- Carries the electronics of a small vehicle, about 2 kg; wired on the bench and lowered in as one unit.
- Datum: centre of its four mounting points, top face; x sideways, y back.
- Mounting: M4 at x ±170, y ±110, on side ledges that start at x ±160. Walls at x ±203; the ledges may be out by 0.5.
- Opening above, through which it is lowered: x -183 to 183, y -167 to 175.
- Circuit board on M3 posts: x 0 and ±90, y -105 and -35.
- Two motor drivers, M4: x ±127, y -119 and -27.
- Device rail, M4: x ±150, y 87.
- Cable bundles rise at (±45, 17) and (140, 5), through 25 mm bores. Three more rise in front of the deck at x 0 and ±55, in stick-on saddles 16 high.
- Battery below: top 15 down, front face at y -143.
- Dry, some vibration. 200 a year.

All the devices can stand in one plane, so one sheet carries them. It is 2 mm 5052 aluminium, laser-cut with one fold. It needs no coating and helps to spread the drivers' heat.

The flat is 360 x 280. Over the 320 mm between the ledges, 20 N of devices sags it by about 0.7 mm, which is acceptable.

The front edge folds down 34 mm. That apron stiffens the edge and gives the three saddles a face to stick to. It hangs 3 mm in front of the battery, so it takes no height from it.

Nuts and board posts are pressed in, because the underside cannot be reached once the deck is in. The mounting holes are 5 mm, for the ledges' 0.5 mm of scatter. Three 32 mm holes take grommets with a 25 mm bore, so plugs pass through with their leads.

The part in build123d (millimetres):

```python
"""Deck, with its origin at the brief's datum. The constants named _Y and the risers count y from a line 223 in front of it."""

from build123d import *

SIDES = (1, -1)  # left, right
LOOSE = {4: 5, 6: 9}  # wide holes, by thread, for nuts that may be out of place
CLINCH = {3: (4.2, 6.3, 1.5), 4: (5.4, 7.9, 2), 5: (6.4, 8.7, 2), 6: (8.7, 11, 4)}  # hole, body, high
STANDOFF = {3: 4.2, 5: 7.1}
DECK_GROMMET = (32, 25)
WALL = 2
BEND_R = 2
SIDE_SCREW_Y = (106, 340)
DECK = (360, 264)
DECK_Y = sum(SIDE_SCREW_Y) / 2
DECK_SCREWS = (340, 220)
APRON_Y = 75
APRON = 34
BOARD_Y = 153
BOARD_HOLES = [(x, y) for x in (-90, 0, 90) for y in (-35, 35)]
DRIVER_X = 127
DRIVER_Y = 150
DRIVER_SCREWS = 92
RAIL_Y = 310
RAIL_SCREWS = 300
DRIVE_RISER, BATTERY_RISER = (45, 240), (140, 228)
DECK_GROMMETS = [(side * DRIVE_RISER[0], DRIVE_RISER[1]) for side in SIDES] + [BATTERY_RISER]


def square(pitch, other=None):
    """The four corners of a hole pattern."""
    return [(i * pitch / 2, j * (other or pitch) / 2) for i in SIDES for j in SIDES]


def folded(points, thick, radius=BEND_R):
    """The section of a bent sheet, from the corners of its middle line and the inside radius."""
    with BuildSketch() as section:
        with BuildLine():
            FilletPolyline(*points, radius=radius + thick / 2)
        trace(line_width=thick)
    return section.sketch


def circles(points, d):
    """A sketch of like holes."""
    with BuildSketch() as holes:
        with Locations(*points):
            Circle(d / 2)
    return holes.sketch


def ear_holes(at, pitch):
    return [(at[0] + side * pitch / 2, at[1]) for side in SIDES]


BOARD_POSTS = [(x, BOARD_Y + y) for x, y in BOARD_HOLES]
DRIVER_FEET = [(x, DRIVER_Y + y) for x, y in square(2 * DRIVER_X, DRIVER_SCREWS)]
RAIL_FEET = ear_holes((0, RAIL_Y), RAIL_SCREWS)

apron = APRON_Y + WALL / 2 - DECK_Y
with BuildPart() as deck:
    extrude(Plane.YZ * folded([(apron, -APRON), (apron, -WALL / 2), (DECK[1] / 2, -WALL / 2)], WALL), DECK[0] / 2, both=True)
    fillet(deck.edges().filter_by(Axis.Z).group_by(Axis.Y)[-1], 5)
    with BuildSketch():
        add(circles(square(*DECK_SCREWS), LOOSE[4]))
        with Locations((0, -DECK_Y)):
            add(circles(BOARD_POSTS, STANDOFF[3]))
            add(circles(DRIVER_FEET + RAIL_FEET, CLINCH[4][0]))
            add(circles(DECK_GROMMETS, DECK_GROMMET[0]))
    extrude(amount=-WALL, mode=Mode.SUBTRACT)

result = deck.part
```
